Needed: 600 a year, two per robot. A robot's arm hangs on a crossed roller bearing in the nose of a shoulder mount, and this part keeps the bearing's outer ring in place.

- Datum: the nose's end face, on the bearing's axis.
- The nose is 81 mm outside and 65 inside, with eight M3 threads, 8 deep, on a 72 mm circle.
- The bearing is 40 × 65 × 10. Its outer ring stands 0.15 mm proud of the nose; the rings part at 52.5 mm diameter.
- The inner ring turns with the arm, and so does a 46 mm boss that passes through the middle. The arm's housing begins 12 mm beyond the bearing.
- A cover surrounds the nose with an 83 mm opening.
- In a fall, 2.1 kN acts across the axis, 65 mm from the bearing's middle.

Only the outer ring may be touched, so this is a flat ring with a 57 mm bore. It laps the outer ring by 4 mm and stays 2.3 mm clear of the inner one. Outside it matches the nose at 81 mm, which leaves 1 mm to the cover.

Because the bearing stands 0.15 mm proud, the retainer lands on it first. The screws stand outside the bearing, though, and dish the ring: at about 230 N each, its rim comes down on the nose. From there the bearing gets (40.5 − 36) / (40.5 − 32.5) = 56% of any further pull, so it stays clamped.

The fall tilts the bearing with 2100 × 0.065 = 137 N m. The outer ring then lifts the retainer at its 65 mm edge, with 4 × 137 / (8 × 0.065) = 1054 N at the worst of the eight screws. The rim levers on the nose, so that screw sees 1054 × 8 / 4.5 = 1870 N. A countersunk M3 of class 8.8 breaks at 0.8 × 800 × 5.03 = 3220 N, so it holds 1.7 times over. The ring is 3 mm thick, enough to sink countersunk heads flush.

It is round throughout, so it is turned from hollow 7075-T6 bar, then drilled, countersunk and anodised.

The model, in CadQuery:

```python
"""Shoulder retainer. Clamps the outer ring of the arm's bearing. z = 0 is the face that lies on that ring, 0.15 mm beyond the nose's end face; Z points away from the nose."""

import cadquery as cq

CLEARANCE = {2: 2.4, 2.5: 2.9, 3: 3.4, 4: 4.5, 5: 5.5, 6: 6.6}
SUNK_HEAD = 2.24  # ISO 10642, times the thread
SHOULDER_NOSE = 81
RETAINER = (57, 3)
RETAINER_CIRCLE = 72

bore, thick = RETAINER
thread = 3

result = (
    cq.Workplane("XY")
    .circle(SHOULDER_NOSE / 2)
    .circle(bore / 2)
    .extrude(thick)
    .faces("<Z")
    .edges()
    .chamfer(0.3)
    .faces(">Z")
    .edges(cq.selectors.RadiusNthSelector(-1))
    .chamfer(0.5)
    .faces(">Z")
    .workplane(origin=(0, 0, 0))
    .polarArray(RETAINER_CIRCLE / 2, 0, 360, 8)
    .cskHole(CLEARANCE[thread], SUNK_HEAD * thread, 90)
)
```
